The lower cover of a warehouse robot is held above its steel base plate at eight points. Design the support for one of them.

The base plate is 4 mm thick, with a 5.5 mm hole for an M5 screw from below. The cover's ledge is 3 mm thick with a 6.6 mm hole; its underside must sit 86 mm above the plate. An M5 screw comes down through it and is undone each time the tyres are changed. At the sides, the hole's centre is only 10 mm from the plate's edge.

Boots and rack legs knock the cover. Allow 200 N sideways at the top of one support. That makes 2,400 a year, in a dry building.

Two parallel faces 86 mm apart with a thread in each is all the job asks, so this is round bar, sawn, faced and tapped.

The side knock sets the diameter. 200 N at 86 mm is 17 N m. On a 14 mm bar, whose chamfer leaves a 13 mm foot, the screw must hold 17,200/6.5 = 2.6 kN, which a tightened M5 does, and the bar itself sees 64 MPa. At 14 mm it also covers the cover's 6.6 mm hole well and stays 3 inside the plate's edge.

6061-T6 is strong enough and needs no coating indoors. The M5 threads are 15 deep, three diameters, because the upper one is undone at every tyre change and aluminium threads wear. Both ends are alike, so it can't be fitted upside down. A 0.5 mm chamfer breaks the edges.

CAD program (CadQuery, mm):

```python
"""Skirt spacer."""

import cadquery as cq

PLATE = 4
PITCH = {3: 0.5, 4: 0.7, 5: 0.8, 6: 1, 8: 1.25, 12: 1}
LEAD_IN = 0.5
WALL = 3
SKIRT_TOP = 128
BASE_Z = 35
FLOOR = BASE_Z + PLATE
SPACER_D = 14
ROD_THREAD = 15


def blind_tap(body, end, d, depth):
    """A thread of that depth in an end face, drilled three pitches deeper."""
    return (
        body.faces(end).workplane().hole(d, depth)
        .faces(end).workplane().hole(d - PITCH[d], depth + 3 * PITCH[d])
    )


SPACER_L = SKIRT_TOP - WALL - FLOOR
length = SPACER_L
thread = 5
depth = ROD_THREAD

rod = (
    cq.Workplane("XY")
    .circle(SPACER_D / 2)
    .extrude(length)
    .faces("<Z or >Z")
    .edges()
    .chamfer(LEAD_IN)
)
for end in (">Z", "<Z"):
    rod = blind_tap(rod, end, thread, depth)

result = rod
```
